The head of a chuck's draw screw, 35 mm across and 19.5 long with 0.5 mm chamfers, on a 27 mm shank, must be held in the rear of a sliding plunger, free to turn but with no more than 1 mm of end float, while the drawbar pulls with 29 kN. Measured forward from the plunger's rear end, which is a boss 54 mm across, the pocket is 41 mm wide to 12 deep, threaded M40 x 1.5 from 12 to 28, and ends at 48; an M6 set screw comes in through the side at 7. The boss slides into a 75 mm spindle bore, and 1,500 retainers a year are needed.

A screwed bush does the job and comes out again for service. I turn it from already tempered 42CrMo4 bar, which needs no heat treatment afterwards, then mill two flats and blacken it.

The bush reaches 28 mm into the plunger. That leaves 20 mm for the 19.5 mm head, so the float is 0.5 mm. The flange, 52 mm across and 10 thick, tightens against the boss and fixes that depth. It stays inside the boss's outline, and flats 46 mm apart take a spanner.

The bore is 27.2 mm, 0.2 over the shank. Between the chamfers, the screw head bears on a ring of about 240 mm², so 29 kN gives roughly 120 N/mm².

The thread covers the front 16 mm. Behind it the bush is necked to 37.6 mm, below the thread's root, and the M6 set screw presses there without marking the thread.

The part in CadQuery (millimetres):

```python
"""Retainer."""

import cadquery as cq

LEAD_IN = 1  # chamfers at seats and fine threads
BOSS_D = 54
BUSH_THREAD = 40
BUSH_L = 28
BUSH_NECK_D, BUSH_NECK_L, FLANGE_D, FLANGE_H, FLANGE_FLATS = 37.6, 12, 52, 10, 46
DRAW_PLAY = 0.2
SHANK_D = 27

bush = (
    cq.Workplane("XY")
    .circle(FLANGE_D / 2)
    .extrude(-FLANGE_H)
    .faces("<Z")
    .edges()
    .chamfer(LEAD_IN)
    .faces(">Z")
    .workplane()
    .circle(BUSH_NECK_D / 2)
    .extrude(BUSH_NECK_L)
    .faces(">Z")
    .workplane()
    .circle(BUSH_THREAD / 2)
    .extrude(BUSH_L - BUSH_NECK_L)
    .faces(">Z")
    .edges()
    .chamfer(LEAD_IN)
    .faces(">Z")
    .workplane()
    .hole(SHANK_D + DRAW_PLAY)
    .faces(">Z")
    .edges(cq.selectors.RadiusNthSelector(0))
    .chamfer(LEAD_IN)
    .intersect(cq.Workplane("XY").box(BOSS_D, FLANGE_FLATS, 2 * BUSH_L))
)

result = bush
```
